At the tail of a drone's soft-mounted pod we need one part that holds two antennas and a positioning module, and that stops the pod in a knock.

Datum: craft centre at the main plate's underside, y rearward, z up.

- Posts: 4 mm, at (±9, 24), free from z 7.5 to the roof plate at z 23. The roof is 1.5 mm thick and ends at y 26.7.
- Pod floor (the carrier): a 1.5 mm plate under the posts' shoulders, its top at z 7.5, with a notch 11.2 mm wide from y 23.4 to the rear.
- Antennas: 3.1 mm stems, pushed in 8.5 mm deep from (±13.9, 31.3, 25.1). They lean 16.5° back and 11.4° outward.
- Module: 18 mm square and up to 9 g, taped behind the posts facing the sky; its lead leaves downward.
- Main plate: 4 mm thick, with a notch 8 mm wide from y 21.5 to the rear. The pod may move 0.4 mm sideways or down before it lands there.

Expect a finger's 20 N down on the module's rear edge, about 52 mm behind the centre. 300 a year.

Angled sockets, a sloping tray and a stop in one light part suit sintered PA12, which needs no mould and no supports.

Two 6.6 mm sleeves grip the posts. Webs run from them to the antenna sockets and rise behind the roof plate. Each socket is reamed to 3.0 mm for the 3.1 mm stem and slit 1.2 mm wide, so that it springs and grips. The web's flat top lies at z 24, just under the lowest edge of the socket's tilted mouth at z 24.09. With its top at z 24.8 the web would stand up to 0.6 mm above the mouth at the rear and bridge the slit with a strip about 0.8 mm thick, so the mouth couldn't spring. The slit is open at both ends.

The tray is 20.4 mm wide inside, with 1.3 mm side walls and a 1 mm floor. It slopes 11° down to the rear, and a window passes the lead. Two 1.6 mm ribs underneath carry the finger's load: 20 N x 24 mm just behind the tray's front wall gives about 14 MPa. The side walls beside the lead's window, where the ribs have almost run out, bear the most: 20 N x 11.5 mm gives about 20 MPa there, under half of the 45 MPa or so at which sintered PA12 breaks.

A tongue 7.2 mm wide hangs in the 8 mm notch and stops sideways sway after 0.4 mm. Its shoulders, 10.4 mm across, stand 0.4 mm above the main plate and catch a downward push.

The model, in FreeCAD:

```python
"""Antenna mount. Two sleeves on the rear posts, two antenna sockets, a tray for an 18 mm positioning module, and a tongue that stops the pod's sway and its sinking."""

import math
import FreeCAD as App
import Part
from FreeCAD import Vector

BASE_T = 4
POD_T = 1.5
REAR_POST = (9, 24)
STOP_GAP = 0.4
NOTCH_X = 4
SHOULDER_X = 5.2  # the tongue's shoulders land on the main plate, beside its notch
POD_EDGE = [(11.7, 26.7, 2), (12, 21, 6), (16.4, 14.2, 3), (16.4, 10.8, 3), (14.2, 7, 6), (14.2, -7, 6), (16.4, -10.8, 3),
            (16.4, -13.8, 3), (14, -17.5, 6), (11.5, -35, 3)]
POST_D = 4
DAMPER_H = 2
CARRIER_Z = BASE_T + DAMPER_H
POD_Z = CARRIER_Z + POD_T
TOP_Z = 23
BOSS_D = 6.6
POST_BORE, POST_LAND = POST_D - 0.05, 4  # reamed, on a land at each end
LEAD_IN = 0.4
ANTENNA_ROOT, ANTENNA_RAKE, ANTENNA_SPLAY = (13.9, 31.3, 25.1), 16.5, 11.4
SOCKET_D, SOCKET_L, WEB_TOP = 6, 8.5, (12.8, 29.6)
SOCKET_BORE, SOCKET_SLIT = 3, 1.2  # reamed 0.1 under the stem, and slit so that it springs
TONGUE_Y, TONGUE_T, TONGUE_Z = 25.6, 2, 1.5  # hangs in the base's notch
GPS_RIB, GPS_RIB_X, GPS_RIB_T = [(26, 20.4), (45, 16.8), (26, 14.5)], 7.5, 1.6  # (y, z), under the tray
GPS_TRAY, GPS_TRAY_REAR, GPS_TRAY_TILT, GPS_WALL, GPS_FLOOR = (23, 27, 4), (52.5, 19), 11, 1.3, 1


def both_sides(corners):
    return corners + [(-x, *rest) for x, *rest in corners[::-1]]


def outline(corners):
    """A face bounded by straight lines and corner arcs."""
    ends, edges = [], []
    for k, (x, y, r) in enumerate(corners):
        p = Vector(x, y, 0)
        a, b = ((Vector(*corners[j][:2]) - p).normalize() for j in (k - 1, (k + 1) % len(corners)))
        half = a.getAngle(b) / 2
        ends.append((p + a * (r / math.tan(half)), p + (a + b).normalize() * (r / math.sin(half) - r), p + b * (r / math.tan(half))))
    for k, (start, middle, end) in enumerate(ends):
        if corners[k][2]:
            edges.append(Part.Arc(start, middle, end).toShape())
        edges.append(Part.makeLine(end, ends[(k + 1) % len(ends)][0]))
    return Part.Face(Part.Wire(edges))


def taper_slot(a, b, z):
    """A slot between two round ends (x, y, radius), at height z."""
    p, q = Vector(a[0], a[1], z), Vector(b[0], b[1], z)
    way = (q - p).normalize()
    angle = math.degrees(math.acos((a[2] - b[2]) / (q - p).Length))
    left = App.Rotation(Vector(0, 0, 1), angle).multVec(way)
    right = App.Rotation(Vector(0, 0, 1), -angle).multVec(way)
    return Part.Wire([Part.Arc(p + left * a[2], p - way * a[2], p + right * a[2]).toShape(),
                      Part.makeLine(p + right * a[2], q + right * b[2]),
                      Part.Arc(q + right * b[2], q + way * b[2], q + left * b[2]).toShape(),
                      Part.makeLine(q + left * b[2], p + left * a[2])])


GPS_RIM = App.Placement(Vector(0, *GPS_TRAY_REAR), App.Rotation(Vector(1, 0, 0), -GPS_TRAY_TILT))


def antenna_placement(side):
    x, y, z = ANTENNA_ROOT
    way = Vector(side * math.tan(math.radians(ANTENNA_SPLAY)), math.tan(math.radians(ANTENNA_RAKE)), 1)
    return App.Placement(Vector(side * x, y, z), App.Rotation(Vector(0, 1, 0).cross(way), Vector(0, 1, 0), way, "ZYX"))


def post_seat():
    """The room for a post between carrier and top plate: a lead-in, and two lands with a relief between them."""
    r, wide = POST_BORE / 2, POST_BORE / 2 + LEAD_IN / 2
    side = [(r, POD_Z), (r, POD_Z + POST_LAND), (wide, POD_Z + POST_LAND + 0.6), (wide, TOP_Z - POST_LAND - 0.6), (r, TOP_Z - POST_LAND), (r, TOP_Z - 0.7), (r + LEAD_IN, TOP_Z)]
    profile = Part.makePolygon([Vector(x, 0, z) for x, z in [(0, POD_Z), *side, (0, TOP_Z), (0, POD_Z)]])
    return Part.Face(profile).revolve(Vector(0, 0, 0), Vector(0, 0, 1), 360)


wide, long, high = GPS_TRAY
tongue = [(REAR_POST[0] - 1, POD_Z + 2.5, 0), (REAR_POST[0] - 1, POD_Z, 0), (SHOULDER_X, POD_Z, 0), (SHOULDER_X, BASE_T + STOP_GAP, 0),
          (NOTCH_X - STOP_GAP, BASE_T + STOP_GAP, 0), (NOTCH_X - STOP_GAP, TONGUE_Z, 0.6)]
seat = post_seat()

# tray, drawn flat with its rim at z = 0 and its rear at y = 0
mount = outline(both_sides([(wide / 2, 0, 0.6), (wide / 2, -long, 0.6)])).extrude(Vector(0, 0, -high))
mount = mount.cut(Part.makeBox(wide - 2 * GPS_WALL, long - 2 * GPS_WALL - 1, high - GPS_FLOOR,
                               Vector(GPS_WALL - wide / 2, GPS_WALL + 1 - long, GPS_FLOOR - high)))
mount = mount.cut(Part.makeBox(10.5, 7.5, high, Vector(-10.5 / 2, -8 - 7.5 / 2, -high)))  # the module's lead and plug go down through it
mount = mount.transformed(GPS_RIM.toMatrix())
mount = mount.cut(Part.makeBox(40, 40, 10, Vector(-20, 20, TOP_Z)))

for x, y in both_sides([REAR_POST]):
    mount = mount.fuse(Part.makeCylinder(BOSS_D / 2, TOP_Z - POD_Z, Vector(x, y, POD_Z)))
tongue_face = outline(both_sides(tongue)).rotated(Vector(0, 0, 0), Vector(1, 0, 0), 90).translated(Vector(0, TONGUE_Y - TONGUE_T / 2, 0))
mount = mount.fuse(tongue_face.extrude(Vector(0, TONGUE_T, 0))).removeSplitter()

for side in (1, -1):
    rib = [Vector(side * GPS_RIB_X - GPS_RIB_T / 2, y, z) for y, z in GPS_RIB]
    mount = mount.fuse(Part.Face(Part.makePolygon(rib + rib[:1])).extrude(Vector(GPS_RIB_T, 0, 0))).removeSplitter()

    socket = antenna_placement(side)
    way = socket.Rotation.multVec(Vector(0, 0, 1))
    post = side * REAR_POST[0], REAR_POST[1]
    for sections in [(TOP_Z - 5.5, post), (TOP_Z, post)], [(TOP_Z, post), (TOP_Z + 1, (side * WEB_TOP[0], WEB_TOP[1]))]:
        slots = []
        for z, start in sections:  # a web from the sleeve to the socket, which rises behind the top plate but stays under the socket's mouth, clear of the slit's end
            on_axis = socket.Base + way * ((z - socket.Base.z) / way.z)
            slots.append(taper_slot((*start, BOSS_D / 2 - 0.2), (on_axis.x, on_axis.y, SOCKET_D / 2 - 0.2), z))
        mount = mount.fuse(Part.makeLoft(slots, True)).removeSplitter()
    body = Part.makeCylinder(SOCKET_D / 2, SOCKET_L, Vector(0, 0, -SOCKET_L))
    mount = mount.fuse(body.transformed(socket.toMatrix())).removeSplitter()

    sink = LEAD_IN / math.tan(math.radians(60 / 2))
    bore = Part.makeCylinder(SOCKET_BORE / 2, SOCKET_L + 1, Vector(0, 0, -SOCKET_L - 1))
    bore = bore.fuse(Part.makeCone(SOCKET_BORE / 2, SOCKET_BORE / 2 + LEAD_IN, sink, Vector(0, 0, -sink)))
    mount = mount.cut(bore.transformed(socket.toMatrix()))
    slit = Part.makeBox(SOCKET_SLIT, SOCKET_D / 2 + 0.1, 2 * (SOCKET_L + 1), Vector(-SOCKET_SLIT / 2, 0, -SOCKET_L - 1))  # past both ends of the socket
    mount = mount.cut(slit.transformed(socket.toMatrix()))

pod = outline(both_sides(POD_EDGE)).makeOffset2D(0.2)
mount = mount.cut(pod.translated(Vector(0, 0, TOP_Z)).extrude(Vector(0, 0, 2 * POD_T)))
for x, y in both_sides([REAR_POST]):
    mount = mount.cut(seat.translated(Vector(x, y, 0)))

result = mount.removeSplitter()
Part.show(result)
```
